Four crossbars form the feet of a two-legged walking toy, one at each end of both legs' runners, and 120,000 are needed a year. Taking the middle of the bar's underside as datum, the runner is a 3 mm plate on the centre line, with a slit tenon 5.1 mm high and 3 mm long centred 5 mm above the floor. The robot's centre line is 24.5 mm to one side, the other leg's inner face 47.6 mm. The other leg is turned end for end, so that with the feet side by side its crossbars stand 23 mm fore or aft of these. While one foot swings, the other carries all 1.3 N, and the robot must not tip sideways on a table 3 degrees out of level, with its weight 55 mm up. The bar is pressed on by hand without glue and must fit either way round.

On a 3 degree table the weight shifts 55 × tan 3° = 2.9 mm, so the bar must reach past the robot's centre line by more than that. At 66 mm long it reaches 33 mm each way, 8.5 mm past the line, and stays 14.6 mm short of the other leg. The two legs' bars overlap by 17 mm sideways, but the stagger keeps them apart, by about 6 mm at the closest point of the stride. Equal arms let it fit either way round.

I laser-cut it from 3 mm plywood. The arms are low, tapering from 4.3 mm to 3.2 mm at the tips. With the whole 1.3 N at one tip, about 24 mm from the root, the stress is near 4 MPa, which is small for plywood.

A hump 11 mm wide and 15.5 mm high puts wood round the mortise, 4 mm on each side. The mortise is 5 mm high, to squeeze the tenon, and exactly 3 mm wide, so that the bar can't roll on the runner.

The part in CadQuery (millimetres):

```python
"""Crossbar, lying flat as it is cut: y is the height above its underside, z runs through the ply."""

import cadquery as cq

PLY = 3  # each lot of sheets is measured, and the joints are cut to that thickness
TENON = 5
FOOT_TENON_H = 5
BAR_L, BAR_TIP_H, BAR_ROOT_H, BAR_TIP_R = 66, 3.2, 4.3, 3
HUMP_W, HUMP_H, HUMP_R, HUMP_ROOT_R = 11, 15.5, 5, 4


def corners_at(y):
    """A filter for the edges through the ply at height y."""
    return lambda edge: abs(edge.Center().y - y) < 0.01


half = [(BAR_L / 2, 0), (BAR_L / 2, BAR_TIP_H), (HUMP_W / 2, BAR_ROOT_H), (HUMP_W / 2, HUMP_H)]
result = (
    cq.Workplane("XY")
    .polyline(half + [(-x, y) for x, y in reversed(half)])
    .close()
    .moveTo(0, FOOT_TENON_H)
    .rect(PLY, TENON)  # no play, so that the bar can't roll
    .extrude(PLY)
    .edges("|Z")
    .filter(corners_at(BAR_TIP_H))
    .fillet(BAR_TIP_R)
    .edges("|Z")
    .filter(corners_at(BAR_ROOT_H))
    .fillet(HUMP_ROOT_R)
    .edges("|Z")
    .filter(corners_at(HUMP_H))
    .fillet(HUMP_R)
)
```
